A leaf spring with a ball clicks a hardness tester's turret into its stations. This block hangs the leaf under the chassis, at the height that gives the ball its force.

Heights count down from the chassis' underside.
- Chassis: two M4 threads, 11 mm apart, 33 mm behind the ball.
- Leaf: 0.8 mm thick. Its root is 20 mm wide and 12 long, with two 4.5 mm holes over those threads. The leaf has to be free to bend over 27 mm, from the ball to the root.
- Ball: 5 mm, held from above in the leaf's 4 mm eye. Seated in the turret, its centre is 24.5 mm down.
- Force on the seated ball: 11 N within a tenth. The leaf gives 21 N per millimetre.
- Turning the turret pulls the ball sideways with 9 N.
- A clamp bar lies under the leaf's root.
- 400 a year, in a closed, dry housing.

This block's height sets the detent's force. The eye's edge touches the ball √(2.5² - 2²) = 1.5 mm above its centre, so the seated leaf's underside is 23 mm down at the ball. For 11 N the leaf must be bent by 11/21 = 0.52 mm. A round 0.5 gives 10.5 N, so its root lies 0.5 lower, at 23.5. Less the leaf's 0.8, the block is 22.7 mm high. An error of 0.05 mm changes the force by 1.1 N. The tenth allows 9.9 to 12.1 N, which is a bend of 0.47 to 0.58 mm, so the height may be 0.02 mm under 22.7 or 0.07 over, and is faced last, in one cut.

In plan the block is 20 x 12 mm, like the leaf's root. Its front edge then lies 27 mm behind the ball and fixes the length that bends. Two plain 4.5 mm holes, 11 mm apart, let long screws run through clamp, leaf and block into the chassis. As a pair they also keep the ball's 9 N from turning the leaf.

Aluminium mills quickly and is stiff enough at these forces. In a dry housing it needs no coating, which would only add to the height.

The part in build123d (millimetres):

```python
"""Detent block. It hangs the leaf from the chassis, and its height gives the leaf its set; z = 0 on the leaf, and z runs up to the chassis"""

import math
from build123d import *

UP = (0, 0, 1)
SIDES = (-1, 1)
ORIGIN = (0, 0, 0)
FOCUS_Z = 371.5
PARFOCAL = 45
DISC_Z = FOCUS_Z + PARFOCAL
DISC_T = 8
DISC_TOP = DISC_Z + DISC_T
DETENT_BALL = 5
DETENT_DROP = 0.5
DETENT_Z = DISC_TOP + DETENT_BALL / 2 - DETENT_DROP
DETENT_LEAF_T = 0.8
DETENT_EYE = 4
DETENT_SET = 0.5
DETENT_LEAF_Z = DETENT_Z + math.sqrt(DETENT_BALL ** 2 - DETENT_EYE ** 2) / 2 - DETENT_SET
DETENT_ROOT = (20, 12)
DETENT_SCREWS = [(s * 5.5, 0, 0) for s in SIDES]
PAD_Z = 451
METRIC = {2: (0.4, 2.4, 3.8, 1.5), 2.5: (0.45, 2.9, 4.5, 2), 3: (0.5, 3.4, 5.5, 2.5), 4: (0.7, 4.5, 7, 3), 5: (0.8, 5.5, 8.5, 4), 6: (1, 6.6, 10, 5), 8: (1.25, 9, 13, 6), 10: (1.5, 11, 16, 8)}
LOW = (Align.CENTER, Align.CENTER, Align.MIN)


def at(point, way=UP, x=None):
    """The place at a point, with its z axis along way."""
    return Plane(point, x_dir=x, z_dir=way).location


def boss(d, length, points=(ORIGIN,), way=UP, mode=Mode.ADD):
    with Locations(*[at(p, way) for p in points]):
        Cylinder(d / 2, length, align=LOW, mode=mode)


def drill(d, depth, points=(ORIGIN,), way=UP):
    boss(d, depth, points, way, Mode.SUBTRACT)


def clear(d, depth, points, way, sink=0.0):
    """Clearance holes for a screw, counterbored so deep for its cap head."""
    drill(METRIC[d][1], depth, points, way)
    if sink:
        drill(METRIC[d][2] + 0.5, sink, points, way)


DETENT_BLOCK_H = PAD_Z - DETENT_LEAF_Z - DETENT_LEAF_T
height = DETENT_BLOCK_H

with BuildPart() as part:
    Box(*DETENT_ROOT, height, align=LOW)
    clear(4, height, DETENT_SCREWS, UP)

result = part.part
```
